- Keeps an upright aluminium tube from rattling under the top plate of a robot's lamp tower while it drives over sills.
- Datum: the top plate's underside, on the tube's axis.
- Tube: 90 outside, 1.5 wall. Its end stands 2 mm below the plate.
- Ribs round the tube begin at radius 45.5 and run up to the plate.
- Six UV-C lamps, 254 nm, stand round the tube between the ribs.
- Cables come up inside the tube through two rubber grommets in the plate, which reach out to radius 30.5.
- The pad has to stay on the plate while this is lowered onto the tube.
- 300 a year.

The gap of 2 mm varies with two cut lengths, so a soft ring suits it better than a fitted spacer. Foam 3 mm thick is squeezed by a third, which keeps it pressing on the tube's end if the gap is a little larger. The foam is silicone sponge, because the lamps' UV-C reaches the ring's rim between the ribs and would make polyurethane crumble.

The ring's outside is 90, the same as the tube, and so stays inside the ribs. Its bore is 76. That makes the ring 7 mm wide on a tube wall of 1.5, but all the spare width lies inside the tube. Stuck on 0.5 off centre, the ring covers only 1 mm of the wall on one side and reaches the ribs on the other; any further, and the ribs' ends pinch it against the plate. It also stays 7.5 mm clear of the grommets.

It is cut from self-adhesive sheet on a steel-rule die, bore and outline in one stroke. The adhesive holds it on the plate during assembly. Before the grommets go in, it is stuck on round a disc of 75.8 with two pegs of 19.5 in their 20 mm holes, which the plate's paint narrows a little. This keeps it within 0.35 of centre.

The model, in build123d:

```python
"""Core pad, for the upper end of the tube (the core). z = 0 is its lower face, unsqueezed; the top plate's underside is at z = 3."""

from build123d import *

CUT = Mode.SUBTRACT
CORE_D = 90
CORE_PAD_T, CORE_PAD_BORE = 3, 76  # squeezed by a third, it keeps the core from rattling


def rounds(d, z0, z1, at=((0, 0),), mode=Mode.ADD):
    """Upright cylinders or holes."""
    with Locations(*[(x, y, (z0 + z1) / 2) for x, y in at]):
        Cylinder(d / 2, abs(z1 - z0), mode=mode)


with BuildPart() as pad:
    rounds(CORE_D, 0, CORE_PAD_T)
    rounds(CORE_PAD_BORE, 0, CORE_PAD_T, mode=CUT)

result = pad.part
```
